Requirements for the outer wall round the body of a driverless pallet stacker. It ties two cross walls and a drive deck into one box, and it carries a steel bumper.

Sizes from the mast's fork side (x) and the floor (z):
- The cross walls are 804 mm wide, at x = 170 and 410. The body may reach x = 800.
- A battery of 170 x 650 mm, centred on x = 300, leaves sideways. It fills z = 320 to 602. Screwed doors and a screwed lid close the bay.
- A hood covers everything above z = 275 from x = 505 forward.
- Castors swivel at x = 616, 305 mm off the middle. Their wheels are 125 x 45 mm and trail by 33.
- At the nose, charging leads enter at z = 228, and a scanner with its lead sits near z = 120. The lead of the bumper's safety edge enters at z = 64. A docking switch sits behind the nose at z = 55, 170 mm off the middle toward -y, on two M4 screws 78 mm apart.
- The bumper takes knocks from pallets and racks.
- Volume: 200 a year.

A frame with thin panels would need many joints, and the walls have to carry load anyway. I make both sides and the nose from one laser-cut blank of 8 mm S235, about 1.97 m long, with two corners rolled to an outside radius of 110. It is welded to the walls and the deck. At 8 mm the plate also holds M6 threads for doors and lid, so no nuts are needed.

The top edge steps with the covers: z = 884 beside the battery, 850 between x = 453 and 505, and 275 round the nose under the hood. The door openings are 176 x 294 mm, 3 mm wider than the battery on each side.

A swivelling castor wheel comes within 1 mm of the shell's inner face, so notches 140 mm long reach up to z = 91. The nose has a 110 x 32 window for the charging leads, and holes for the scanner, the docking switch and smaller leads.

CAD program (FreeCAD, mm):

```python
"""Body shell. Both sides and the skirt, rolled from one blank."""

import FreeCAD as App
import Part
from FreeCAD import Vector
import math

NOSE = (1, 0, 0)
SIDES = (-1, 1)
EDGE_BREAK = 0.4  # chamfer on the shell's cut edges, except those of round holes


def grid(a, b):
    """The four corners of a hole pattern a by b."""
    return [(i * a / 2, j * b / 2) for i in SIDES for j in SIDES]


def upright(spots, x, about=(0, 0)):
    """Places of a pattern on a face that looks along the truck."""
    return [(x, about[0] + y, about[1] + z) for y, z in spots]


def flank(spots, y):
    """Places of a pattern on a face that looks sideways."""
    return [(x, y, z) for x, z in spots]


BODY_X, BODY_Y, BODY_NOSE, BODY_R = 170, 410, 797, 110
SHELL_T, SHELL_Z, SKIRT_TOP, SIDE_END, SIDE_STEP, SIDE_TOP = 8, 42, 275, 505, 850, 884
CASTOR_NOTCH = (140, 91)  # length, top
LID_END = 453
LID_SCREWS = [(225, 866), (395, 866)]
DOOR_X = 300
DOOR_Z = 463
DOOR_OPENING = (176, 294)
DOOR_SCREWS = [(DOOR_X + x, DOOR_Z + z) for x, z in grid(164, 322)]
BUMPER_Z = 64
EDGE_LEAD_Y = 45
HOOD_SEAM_R = 8
GLAND_D = 16
CASTOR_X = 616
CHARGE_WAY = (110, 32, 228)  # width, height, z
NOSE_BRACKET_SCREWS = [(s * 44, 124) for s in SIDES]
LOW_SCANNER_LEAD_Z = 120
DOCK_AT = (-170, 55)
DOCK_SCREWS = [(-39, 0), (39, 0)]

XZ = App.Placement(Vector(0, 0, 0), App.Rotation(Vector(1, 0, 0), 90))
YZ = App.Placement(Vector(BODY_NOSE, 0, 0), App.Rotation(Vector(1, 1, 1), 120))


def holes(spots, way, d, depth):
    """Holes into a face that looks along way."""
    return [Part.makeCylinder(d / 2, depth, Vector(*spot), Vector(*way) * -1) for spot in spots]


def outline(*corners):
    """A face through square corners (u, v), or (u, v, radius) where it is rounded."""
    points = [Vector(corner[0], corner[1], 0) for corner in corners]
    bends = []
    for i, corner in enumerate(corners):
        point = points[i]
        before = (points[i - 1] - point).normalize()
        after = (points[(i + 1) % len(points)] - point).normalize()
        radius = corner[2] if len(corner) == 3 else 0
        middle = point + (before + after) * (radius * (1 - math.sqrt(0.5)))
        bends.append((point + before * radius, middle, point + after * radius, radius))
    edges = []
    for i, (start, middle, end, radius) in enumerate(bends):
        edges.append(Part.LineSegment(bends[i - 1][2], start).toShape())
        if radius:
            edges.append(Part.Arc(start, middle, end).toShape())
    return Part.Face(Part.Wire(edges))


def rounded(u, v, width, height, radius):
    """A rectangle about (u, v) with rounded corners."""
    a, b = width / 2, height / 2
    return outline((u - a, v - b, radius), (u + a, v - b, radius),
                   (u + a, v + b, radius), (u - a, v + b, radius))


def through_sides(face):
    """A side view (x, z), extruded across the whole body."""
    reach = BODY_Y + 1
    placed = face.transformed(XZ.toMatrix()).translated(Vector(0, -reach, 0))
    return placed.extrude(Vector(0, 2 * reach, 0))


def cut_edges(sheet):
    """The cut edges on both sides of the sheet, followed round its bends; round holes are left out."""
    edges = []
    for edge in sheet.Edges:
        if edge.isClosed():
            continue
        if isinstance(edge.Curve, (Part.Line, Part.LineSegment)):
            centre = edge.CenterOfMass
            across_sheet = abs(edge.Length - SHELL_T) < 1e-3
            bend_line = (abs(centre.x - (BODY_NOSE - BODY_R)) < 1e-3
                         or abs(abs(centre.y) - (BODY_Y - BODY_R)) < 1e-3)
            if across_sheet or bend_line:
                continue
        edges.append(edge)
    return edges


inner_y, inner_nose, inner_r = BODY_Y - SHELL_T, BODY_NOSE - SHELL_T, BODY_R - SHELL_T
plan = outline((BODY_X, -BODY_Y), (BODY_NOSE, -BODY_Y, BODY_R), (BODY_NOSE, BODY_Y, BODY_R), (BODY_X, BODY_Y),
               (BODY_X, inner_y), (inner_nose, inner_y, inner_r), (inner_nose, -inner_y, inner_r), (BODY_X, -inner_y))
side = outline((BODY_X, SHELL_Z), (BODY_NOSE + 1, SHELL_Z), (BODY_NOSE + 1, SKIRT_TOP), (SIDE_END, SKIRT_TOP),
               (SIDE_END, SIDE_STEP, HOOD_SEAM_R + 2), (LID_END, SIDE_STEP), (LID_END, SIDE_TOP), (BODY_X, SIDE_TOP))
shell = plan.extrude(Vector(0, 0, SIDE_TOP)).common(through_sides(side))

cuts = [
    through_sides(rounded(DOOR_X, DOOR_Z, *DOOR_OPENING, 4)),
    through_sides(rounded(CASTOR_X, SHELL_Z, CASTOR_NOTCH[0], 2 * (CASTOR_NOTCH[1] - SHELL_Z), 12)),
]
for s in SIDES:
    cuts += holes(flank(DOOR_SCREWS + LID_SCREWS, s * BODY_Y), (0, s, 0), 6, SHELL_T)
charge_way = rounded(0, CHARGE_WAY[2], *CHARGE_WAY[:2], 8).transformed(YZ.toMatrix())
cuts.append(charge_way.extrude(Vector(-SHELL_T, 0, 0)))
cuts += holes([(BODY_NOSE, 0, LOW_SCANNER_LEAD_Z)], NOSE, 16, SHELL_T)
cuts += holes(upright(NOSE_BRACKET_SCREWS, BODY_NOSE), NOSE, 5, SHELL_T)
cuts += holes(upright(DOCK_SCREWS, BODY_NOSE, DOCK_AT), NOSE, 4, SHELL_T)
cuts += holes([(BODY_NOSE, EDGE_LEAD_Y, BUMPER_Z)], NOSE, GLAND_D, SHELL_T)
shell = shell.cut(cuts).removeSplitter().Solids[0]

result = shell.makeChamfer(EDGE_BREAK, cut_edges(shell))
Part.show(result)
```
